Design the front closure of a 20 mm bore air cylinder. It guides the rod, holds the seals and stops the piston. Positions run outward from its stop face.

- Body: 20 mm bore up to a step at 5.1 mm, then a 22 H8 seat. A retaining ring's inner face is at 10.1 mm; its lugs reach in to 7.3 mm from the axis. The body ends at 12.6 mm.
- A 1.5 mm air drilling enters the bore at 2.1 mm and must stay open.
- Rod: 9.95 mm, sliding at 500 mm/s, with a few newtons of side load.
- Rod seal: U-cup for a 14 mm groove, 2.8 mm long, pushed in from outside.
- Body seal: O-ring 19 × 1.5.
- A 17 mm urethane pad strikes the stop face with 1.1 kN.
- 10 bar inside; greased once for life.
- 20,000 a year.

Everything here is round, so the collar is turned from 6061-T6 bar. The rod guide, flange and both grooves are cut in one chucking, which keeps them concentric. Anodising gives the rod a hard surface to run on, so no bushing is needed under a few newtons.

- The nose is 17.5 mm across, which leaves a 1.25 mm ring of space in front of the air drilling.
- The flange is 21.92 mm across and 4.8 mm thick, so it floats 0.2 mm between step and ring.
- The O-ring groove is 19.6 mm in diameter and squeezes the 1.5 mm cord by 20%.
- The rod seal's groove lies at the outer end. The whole guide, 6.1 mm long with its chamfers, is then on the greased side.
- The seal snaps in through an 11.2 mm mouth, whose wall holds it against the pressure.
- The 13 mm boss clears the ring's lugs by 0.8 mm.

CAD program (build123d, mm):

```python
"""Collar."""

from build123d import *

STROKE = 30
TRAVEL = STROKE + 0.4  # bumper to bumper, so that the stroke holds +1/0 at every tolerance
ROD_D = 10
CHAMFER = 0.3
EDGE_BREAK = 0.2
BODY_L = 31.5 + STROKE
REAR_WALL = 3.5
SEAT_D, SEAT_DEPTH = 22, 7.5  # H8, for the collar
BODY_LIP = 1.5
BUMPER_T = 2.5
BUMPER_PROUD = 1  # of the nearest metal that could strike
PISTON_L = 5
RECESS_DEPTH = 1
SOCKET_DEPTH = 1
MAGNET_T = 4
MAGNET_PLAY = 0.2  # the hub, not the magnet, takes the clamping
STUD_L = BUMPER_T - BUMPER_PROUD
FLANGE_T = 1.8
HUB_L = MAGNET_T + MAGNET_PLAY + SOCKET_DEPTH
SPACER_L = STUD_L + FLANGE_T + HUB_L
RING_T = 1
SPACER_Z = REAR_WALL + BUMPER_PROUD
PISTON_Z = SPACER_Z + SPACER_L - SOCKET_DEPTH
SHOULDER_Z = PISTON_Z + PISTON_L - RECESS_DEPTH
COLLAR_Z = SHOULDER_Z + BUMPER_T + TRAVEL
RING_Z = BODY_L - BODY_LIP - RING_T
COLLAR_D, COLLAR_L = SEAT_D - 0.08, RING_Z - COLLAR_Z
COLLAR_FLOAT = 0.2  # between the seat's step and the ring
NOSE_D = 17.5  # turned down so that the front port stays open
NOSE_L = BODY_L - SEAT_DEPTH + COLLAR_FLOAT - COLLAR_Z
BOSS_D, BOSS_L = 13, 2
GASKET_GROOVE_D, GASKET_GROOVE_W, GASKET_GROOVE_Z = 19.6, 2, NOSE_L + 1
SEAL_GROOVE_D, SEAL_GROOVE_W, SEAL_WALL = 14, 3.2, 0.8  # at the outer end, so that the whole rod guide runs in grease
SEAL_GROOVE_Z = COLLAR_L - SEAL_WALL - SEAL_GROOVE_W
MOUTH_D = 11.2  # the rod seal is pushed in through it and snaps behind it
FROM_BASE = (Align.CENTER, Align.CENTER, Align.MIN)


def circles(part, *places):
    """The part's round edges about Z at each (diameter, z)."""
    return [e for e in part.edges().filter_by(GeomType.CIRCLE) for d, z in places
            if abs(2 * e.radius - d) < 1e-3 and (e.arc_center - Vector(0, 0, z)).length < 1e-3]


def ring(outer_d, inner_d, z, width):
    """A plain ring standing on z: the room of a groove."""
    with BuildPart() as groove:
        with BuildSketch(Plane.XY.offset(z)):
            Circle(outer_d / 2)
            Circle(inner_d / 2, mode=Mode.SUBTRACT)
        extrude(amount=width)
    return groove.part


top = COLLAR_L + BOSS_L
with BuildPart() as collar:
    with BuildSketch(Plane.XZ):
        Polygon((0, 0), (NOSE_D / 2, 0), (NOSE_D / 2, NOSE_L), (COLLAR_D / 2, NOSE_L), (COLLAR_D / 2, COLLAR_L),
                (BOSS_D / 2, COLLAR_L), (BOSS_D / 2, top), (0, top), align=None)
    revolve(axis=Axis.Z)
    with Locations((0, 0, top)):
        CounterBoreHole(ROD_D / 2, MOUTH_D / 2, top - SEAL_GROOVE_Z)
    add(ring(SEAT_D, GASKET_GROOVE_D, GASKET_GROOVE_Z, GASKET_GROOVE_W), mode=Mode.SUBTRACT)
    with Locations((0, 0, SEAL_GROOVE_Z)):
        Cylinder(SEAL_GROOVE_D / 2, SEAL_GROOVE_W, align=FROM_BASE, mode=Mode.SUBTRACT)
    chamfer(circles(collar, (NOSE_D, 0), (ROD_D, 0), (BOSS_D, top), (MOUTH_D, top)), CHAMFER)
    chamfer(circles(collar, (COLLAR_D, NOSE_L), (COLLAR_D, COLLAR_L), (ROD_D, SEAL_GROOVE_Z),
                    (MOUTH_D, SEAL_GROOVE_Z + SEAL_GROOVE_W)), EDGE_BREAK)

result = collar.part
```
